A robot's cable bundle, 40 mm thick, needs holding where it passes from one moving link to the next. Each robot has three such places, so we need 4,500 brackets a year, all alike.

Each place is a flat pad with two M6 threads, 30 mm apart, for M6 x 12 screws. Take the point midway between them as datum. The bundle runs parallel to the line through the screws, straight above it, with its centre 36 mm over the pad. It sits in a bought split rubber grommet, which snaps into a Ø48 hole in 3 mm sheet and has Ø56 flanges. The sheet's outer face must lie 30 mm from the datum, along the bundle.

As the joints turn, the bundle tugs along its own length; allow 200 N. Oil mist and coolant reach all three places.

The grommet wants 3 mm sheet standing square to the pad, so a single-bend angle is the simplest answer. It is laser-cut from DC01, bent once and powder-coated against the coolant.

The upright is 60 mm wide and 66 mm high. Round the Ø48 eye that leaves 6 mm of steel at the top and sides. The grommet's Ø56 flange stays on flat sheet all round, and its lower edge clears the bend.

The foot is 56 mm long, with two Ø6.6 holes. The nearer screw head ends 4 mm short of the bend's radius.

A tug of 200 N bends the upright hardest beside the eye, 15 mm below its centre, where 22.5 mm of width is left: 200 x 15 / (22.5 x 3² / 6) = 89 MPa. DC01 bears that, so it needs no gusset.

The part in CadQuery (millimetres):

```python
"""Cable bracket."""

import cadquery as cq

CLEARANCE = {3: 3.4, 4: 4.5, 5: 5.5, 6: 6.6, 8: 9, 10: 11, 12: 13.5, 16: 17.5}

BRACKET_SHEET, BRACKET_PITCH = 3, 30
BRACKET_EYE, BRACKET_EYE_D = (30, 0, 36), 48
BRACKET_BACK, BRACKET_TOP, BRACKET_WIDTH = -26, 66, 60

face = BRACKET_EYE[0]
inside = face - BRACKET_SHEET
bend = 2 * BRACKET_SHEET  # the inside radius is one thickness

# A strip with one square bend
bracket = (
    cq.Workplane("XZ")
    .moveTo(BRACKET_BACK, 0)
    .lineTo(face - bend, 0)
    .tangentArcPoint((face, bend), relative=False)
    .lineTo(face, BRACKET_TOP)
    .lineTo(inside, BRACKET_TOP)
    .lineTo(inside, bend)
    .tangentArcPoint((face - bend, BRACKET_SHEET), relative=False)
    .lineTo(BRACKET_BACK, BRACKET_SHEET)
    .close()
    .extrude(BRACKET_WIDTH / 2, both=True)
)

screw_holes = (
    cq.Workplane("XY")
    .rarray(BRACKET_PITCH, 1, 2, 1)
    .circle(CLEARANCE[6] / 2)
    .extrude(BRACKET_SHEET + 0.5, both=True)
)
eye = cq.Workplane("YZ", origin=BRACKET_EYE).circle(BRACKET_EYE_D / 2).extrude(4, both=True)

result = bracket.cut(screw_holes).cut(eye)
```
